- Weather cover over the satellite antenna and two radio aerials on top of a turf robot. Radio must pass through it.
- Datum: the base's flat sealing face (z = 0) and the base's axis.
- Base: 106 mm outer radius. An O-ring of 2.5 mm cord lies in a groove 1.9 mm deep, between radii 101.7 and 104.9. Inside it a spigot of 101.5 mm radius stands 5 mm high.
- Five 2.9 mm tapping screws come from below on a radius of 91 mm, at 19, 90, 161, 213 and 327 degrees. They pass a metal disc, 198 mm across, whose top is at z = 9.5 and stand 9 mm above it.
- Inside: antenna, 110 mm across, up to z = 26.5. Aerials, 24 mm across, 72 mm either side of the axis, up to z = 27.5.
- IPX5, full sun, paint mist; people rest a hand on it.
- 2,000 a year.

Metal would block the signal, so the cover is plastic: ASA, for the sun. It is moulded as a dome of 213 mm diameter and 60 mm height, which sheds water and stiffens a wall of 2.5 mm, which thins to 2.25 mm at the shoulder. It clears antenna and aerials.

The rim grows to 4.5 mm thick, because it must cover the O-ring. It squeezes the 2.5 mm cord into its 1.9 mm groove by 24 %. Its inside is 102 mm in radius, so the spigot centres it with 0.5 mm of play.

Five bosses, 6.4 mm across, end at z = 9.5, where they meet the metal disc just as the rim meets its seat. The screws thus clamp the disc while they draw the rim down, and no hole breaks the outside. The pilots are 19 mm deep.

The mould parts at the rim. The gate enters at the crown, from outside, which leaves the sealing face unmarked; its mark is trimmed flush. A gate at the rim would trap air: the rim is nearly twice as thick as the dome, so the plastic would run over three times as fast there, and would close the ring, 330 mm each way, before it had crossed the 270 mm over the crown. From the crown it drives the air out at the parting line.

The part in CadQuery (millimetres):

```python
"""Radome."""

import math
import cadquery as cq

THIN = 2.5  # small mouldings
SMALL_PILOT = 2.3
SMALL_BOSS = 6.4
DOME_Y, DOME_D, DOME_Z, DOME_BAND, DOME_H = -38, 213, 362, 9, 60
DOME_SCREWS = [(x, y + DOME_Y) for x, y in [(0, 91), (86, 30), (-86, 30), (76, -50), (-76, -50)]]
SPIGOT_R = 101.5
DOME_PLAY = 0.5
PLANE_Z = 370
PLANE_T = 1.5


def tan(degrees):
    return math.tan(math.radians(degrees))


def peg(d, h, angle=0.5):
    """A drafted boss or core pin along z: d across at z = 0, narrowing toward z = h (widening, if angle is negative)."""
    return cq.Solid.makeCone(d / 2, d / 2 - h * tan(angle), h)


def shifted(points, by):
    return [(x + by[0], y + by[1]) for x, y in points]


def dome_body(inset=0):
    radius, band = DOME_D / 2 - inset, DOME_BAND
    return (
        cq.Workplane("XZ")
        .moveTo(0, DOME_H - inset)
        .lineTo(0, -inset)
        .lineTo(radius, -inset)
        .lineTo(radius - 0.3, band)
        .bezier(
            [(radius - 7, DOME_H - 21 - inset / 2), (radius / 2, DOME_H - inset), (0, DOME_H - inset)],
            includeCurrent=True,
        )
        .close()
        .revolve(360, (0, 0), (0, 1))
    )


screws, foot = shifted(DOME_SCREWS, (0, -DOME_Y)), PLANE_Z + PLANE_T - DOME_Z


def at_screws(shape):
    return (
        cq.Workplane("XY", origin=(0, 0, foot))
        .pushPoints(screws)
        .eachpoint(lambda loc: shape.moved(loc), useLocalCoordinates=True)
    )


bosses = dome_body(THIN / 2).intersect(at_screws(peg(SMALL_BOSS, 30, -0.5)))
dome = (
    dome_body()
    .cut(dome_body(THIN).intersect(cq.Workplane(obj=peg(2 * (SPIGOT_R + DOME_PLAY), DOME_H, 1))))  # the rim is thicker, to cover the O-ring
    .union(bosses)
    .cut(at_screws(peg(SMALL_PILOT + 0.05, 19)))
)

result = dome
```
